One sprocket drives all the rollers of a conveyor lane through an ISO 606 06B chain, at roller speed; the rollers have 14 teeth. It sits on a gearmotor's 12 mm shaft with a 4 mm key whose top is 7.5 mm from the axis. Measured from the gearmotor's face, the chain's middle is at 15 mm, a bracket fills the first 3 mm, and four screw heads 9.5 mm across, on a 40 mm circle, stand up to 5.8 mm. The shaft ends at 19 mm, and its key runs from 4 to 17.65 mm. Torque is 8 N m at 100 rpm, both ways, and 16 N m at stall, with the chain wrapped round 123°. The lane may drip oil and water. 240 a year.

Equal speed means 14 teeth, and 123° of wrap puts fewer than five of them to work. At stall the chain pulls with 16/0.0214 = 750 N, so the teeth are induction hardened, and C45 allows that.

The blank is turned from bar, the teeth are milled 5.3 mm wide for the chain's 5.72 mm, and the keyway is broached. The hub points toward the gearmotor and is 28 mm across: it passes the screw heads with 1.2 mm to spare. It begins 4 mm from the gearmotor's face, 1 mm off the bracket.

Hub and teeth together are 13.65 mm long, and the keyway runs right through. The key then sees 16/0.006 = 2,670 N on 1.5 × 13.65 mm, or 130 MPa, which C45 bears.

An M4 set screw in the hub presses on the key and stops the sprocket from creeping along the shaft. A black finish holds a film of oil.

The model, in FreeCAD:

```python
"""Drive sprocket. The hub's end is at z = 0, 4 mm from the gearmotor's face, and the teeth lie toward +z.
CHAIN_Y and PINION_Y count from the robot's middle, where that face is at 417."""

import math
import FreeCAD as App
import Part
from FreeCAD import Vector

BREAK = 0.5  # lead-in chamfers
UP = Vector(0, 0, 1)
LEFT = Vector(-1, 0, 0)
LINK = 9.525
CHAIN_ROLLER = 6.35
TEETH = 14
TOOTH_W, TOOTH_SEAT, TOOTH_OVER, TOOTH_CHAMFER = 5.3, 3.27, 1.75, (1.2, 4)  # width, seat radius, height over the pitch circle, side relief
PITCH_R = LINK / 2 / math.sin(math.pi / TEETH)
CHAIN_Y = 432
SHAFT_D = 12
KEY_W = 4
KEYWAY = 7.8
PINION_HUB = 28
PINION_Y = 421
SET_SCREW_Z = 4
PINION_L = CHAIN_Y + TOOTH_W / 2 - PINION_Y


def polar(r, a):
    return Vector(r * math.cos(a), r * math.sin(a), 0)


def arc(a, b, centre):
    """The short arc from a to b about centre."""
    middle = (a - centre) + (b - centre)
    middle.normalize()
    return Part.Arc(a, centre + middle * (a - centre).Length, b).toShape()


def tooth_gap(angle):
    """One gap of a sprocket about that angle, midway between the limits of ISO 606: its points (tip, foot, root, foot, tip), and the centres of its two flanks."""
    seat, half = polar(PITCH_R, angle), math.radians(130 - 90 / TEETH) / 2
    flank, tip = CHAIN_ROLLER * (0.12 * (TEETH + 2) + 0.008 * (TEETH ** 2 + 180)) / 2, PITCH_R + TOOTH_OVER
    feet, centres = [[seat - polar(r, angle - s * half) for s in (-1, 1)] for r in (TOOTH_SEAT, TOOTH_SEAT + flank)]
    tips = [polar(tip, math.atan2(c.y, c.x) - s * math.acos((c.Length ** 2 + tip ** 2 - flank ** 2) / (2 * c.Length * tip))) for c, s in zip(centres, (-1, 1))]
    return [tips[0], feet[0], seat - polar(TOOTH_SEAT, angle), feet[1], tips[1]], centres


def sprocket():
    """The toothed disc, about z = 0, with both sides of its teeth relieved."""
    gaps, tip = [tooth_gap(math.pi / 2 + k * math.tau / TEETH) for k in range(TEETH)], PITCH_R + TOOTH_OVER
    edges = []
    for ((a, b, c, d, e), centres), (following, _) in zip(gaps, gaps[1:] + gaps[:1]):
        edges += [
            arc(a, b, centres[0]),
            Part.Arc(b, c, d).toShape(),
            arc(d, e, centres[1]),
            arc(e, following[0], Vector(0, 0, 0)),
        ]
    teeth = Part.Face(Part.Wire(edges))
    teeth.translate(UP * -TOOTH_W)
    teeth = teeth.extrude(UP * (2 * TOOTH_W))

    # (radius, z), drawn along +y, where a gap keeps the seam off the teeth
    side = [(0, TOOTH_W / 2), (tip - TOOTH_CHAMFER[1], TOOTH_W / 2), (tip + TOOTH_CHAMFER[1] / 2, TOOTH_W / 2 - 1.5 * TOOTH_CHAMFER[0])]
    points = [Vector(0, r, z) for r, z in [*side, *[(r, -z) for r, z in side[::-1]]]]
    relief = Part.Face(Part.makePolygon(points + points[:1])).revolve(Vector(0, 0, 0), UP, 360)
    return teeth.common(relief)


body = sprocket().translated(Vector(0, 0, PINION_L - TOOTH_W / 2))
body = body.fuse(Part.makeCylinder(PINION_HUB / 2, PINION_L - TOOTH_W))
body = body.cut(Part.makeCylinder(SHAFT_D / 2, 2 * PINION_L, Vector(0, 0, -PINION_L / 2)))

bore_edge = [
    e for e in body.Edges
    if isinstance(e.Curve, Part.Circle)
    and abs(e.Curve.Radius - SHAFT_D / 2) < 1e-6
    and abs(e.CenterOfMass.z) < 1e-6
]
body = body.makeChamfer(BREAK, bore_edge)

# keyway
body = body.cut(Part.makeBox(KEYWAY, KEY_W, PINION_L + 2, Vector(0, -KEY_W / 2, -1)))
# set screw
body = body.cut(Part.makeCylinder(4 / 2, PINION_HUB / 2 + 1, Vector(PINION_HUB / 2 + 1, 0, SET_SCREW_Z), LEFT))

result = body.removeSplitter()
Part.show(result)
```
